Rain must not get into the body of a field robot from above, though a turntable ring comes up through the cover. The datum is the turntable's axis at ground level, x rearward. The body's outer faces lie at x −511 and 513 and at y ±370, with 45 degree corners from (−350, ±370) and (368, ±370); the side walls end at height 490. The ring is 238 mm across, and its rubber lip runs on the cover at 124 to 126 mm radius. Four posts with M5 threads end at height 562, at (−180, ±50) and (125, ±100). M5 nuts sit in the side walls at x −328 and 355, height 471. Front and rear doors reach up to 458 and 460 and must come straight off. A box turns overhead, its lowest fitting at height 571. Two covers are needed a year.

Two covers a year rule out a formed tool, so this is one blank of 1.5 mm aluminium 5052: an octagon, 1,049 × 747 mm, with eight skirts folded down. The skirts reach height 462, which covers the top of the walls and still lets both doors out below them.

Bare, the cover would let rain in at its eight corners: between neighbouring skirts the folds leave a slit, 1.5 mm wide inside and 2.7 mm outside. All eight are filled with polyurethane sealant over their full height, bend included, and wiped flush inside to clear the walls. It cures before the cover is fitted, so that it doesn't glue the cover to the body.

The posts fix the height. They stand close round the ring, so the sheet is stiff where the rubber lip runs. The centre hole is 243 mm: 2.5 mm clear of the ring all round, and 2.5 mm inside the lip's track. The top lies 7.5 mm below the turning box's lowest fitting.

The skirts stand 2 mm off the side walls, as a welded body is never exact. For the same reason the four side screws pass through 10 × 6.5 mm slots, so the posts alone centre the cover. Each side screw gets a loose spacer ring between skirt and wall, 1 to 4 mm thick to suit the gap found there, or it would pull the skirt in. The model shows the folded sheet alone, without sealant and rings.

The model, in CadQuery:

```python
"""Lid."""

import math
import cadquery as cq

CLEAR = {3: 3.4, 4: 4.5, 5: 5.5, 6: 6.6, 8: 9, 10: 11}
COVER_T, BEND_R = 1.5, 2              # COVER_T is the lid's thickness
BODY_HALF = 370
LID_TOP, LID_SKIRT_Z, LID_GAP = 563.5, 462, 2
LID_HALF = BODY_HALF + LID_GAP + COVER_T
LID_OUTLINE = [(-523, -202), (-351.5, -LID_HALF), (383, -LID_HALF), (526, -230.5)]
LID_SCREWS, LID_SLOT = [(-328, 471), (355, 471)], (10, 6.5)
LID_HOLE = 243
LID_POSTS = [(x, s * y) for x, y in ((-180, 50), (125, 100)) for s in (1, -1)]          # centre the lid and carry it under the V-ring


def folded(a, b, width):
    """A bent sheet that stands under the line from a to b, evenly to both sides of its middle."""
    a, b = cq.Vector(*a), cq.Vector(*b)
    way = (b - a).normalized()
    across = cq.Plane(origin=(a + b) * 0.5, xDir=cq.Vector(way.y, -way.x, 0), normal=way * -1)
    return (
        cq.Workplane(across)
        .moveTo(0, LID_SKIRT_Z)
        .lineTo(0, LID_TOP - setback)
        .tangentArcPoint((-setback, LID_TOP), relative=False)
        .lineTo(-setback - COVER_T, LID_TOP)
        .lineTo(-setback - COVER_T, LID_TOP - COVER_T)
        .lineTo(-setback, LID_TOP - COVER_T)
        .tangentArcPoint((-COVER_T, LID_TOP - setback), relative=False)
        .lineTo(-COVER_T, LID_SKIRT_Z)
        .close()
        .extrude(width / 2, both=True)
    )


plan = LID_OUTLINE + [(x, -y) for x, y in LID_OUTLINE[::-1]]
setback = COVER_T + BEND_R
shorter = setback * math.tan(math.radians(22.5))
# The sealant in the slits between the skirts, and the side screws' loose spacer rings, are not drawn
lid = (
    cq.Workplane("XY", origin=(0, 0, LID_TOP - COVER_T))
    .polyline(plan)
    .close()
    .offset2D(-setback, "intersection")
    .extrude(COVER_T)
)
for a, b in zip(plan, plan[1:] + plan[:1]):
    lid = lid.union(folded(a, b, math.dist(a, b) - 2 * shorter))

holes = (
    cq.Workplane("XY", origin=(0, 0, LID_TOP))
    .circle(LID_HOLE / 2)
    .pushPoints(LID_POSTS)
    .circle(CLEAR[5] / 2)
    .extrude(-COVER_T)
) if False else (
    cq.Workplane("XY", origin=(0, 0, LID_TOP)).circle(LID_HOLE / 2).extrude(-COVER_T)
)
posts = cq.Workplane("XY", origin=(0, 0, LID_TOP)).pushPoints(LID_POSTS).circle(CLEAR[5] / 2).extrude(-COVER_T)
slots = cq.Workplane("XZ").pushPoints(LID_SCREWS).slot2D(*LID_SLOT).extrude(LID_HALF, both=True)

result = lid.cut(holes).cut(posts).cut(slots)
```
